- Lies over the first impeller of a multistage pump. It parts the impeller from the return passage above, and carries the ceramic bush that guides the shaft.
- Heights in mm from its underside.
- Impeller: 105 across, its back 2.5 below. Chamber wall: 132 bore; 21 m³/h must pass between it and this part.
- Bush: 29 outside, 23 bore, 10 long, standing from 0 to 10. Its lower end has two opposite notches, 5.2 wide and 1 deep.
- Shaft journal: 22.92 across, 2,920 rpm. Its drag tries to turn the bush.
- A stainless sheet cup, fixed on top, centres the bush and holds it down. Seven stainless return vanes, from radius 30 outward, are fixed on top too.
- Immersed in water up to 90 °C.
- 6,000 a year.

The plate needs to be flat, weldable and rustproof, so it is a disc of 1 mm stainless 304. Bore, keys and rim are cut in one press stroke, which keeps them true to each other.

Two keys, 5 mm wide, stand into the bore and fit the bush's notches. They do two jobs: the bush rests on them, and they stop it from turning. They reach in to 12.3 mm from the axis. That gives them 2.2 mm under the bush's wall, and still leaves 0.8 mm to the turning journal.

The bore itself is 29.3 mm, deliberately loose, because the cup does the centring. A tight bore would fight it.

At 108 mm across, the disc covers the impeller and leaves a 12 mm ring to the chamber's wall. The water rises there at 0.00583/(π × (0.066² − 0.054²)) = 1.3 m/s.

CAD program (CadQuery, mm):

```python
"""Bearing plate. The vane plate over the first impeller; two keys carry the bearing bush and keep it from turning."""

import cadquery as cq

SHEET = 1
VANE_PLATE_D = 108
BUSH_D = 29
BUSH_PLAY = 0.15
BUSH_KEY_R = 12.3
BUSH_KEY_W = 5
BEARING_DISC = (VANE_PLATE_D, BUSH_D + 2 * BUSH_PLAY, 2, BUSH_KEY_R, BUSH_KEY_W)


def keyed_disc(outer, bore, keys, key_r, key_w):
    """A disc whose keys stand into its bore as far as key_r."""
    disc = cq.Workplane("XY").circle(outer / 2).circle(bore / 2).extrude(SHEET)
    key_bars = (
        cq.Workplane("XY")
        .polarArray(key_r + bore / 4, 0, 360, keys)
        .rect(bore / 2, key_w)
        .extrude(SHEET)
    )
    return disc.union(key_bars)


result = keyed_disc(*BEARING_DISC)
```
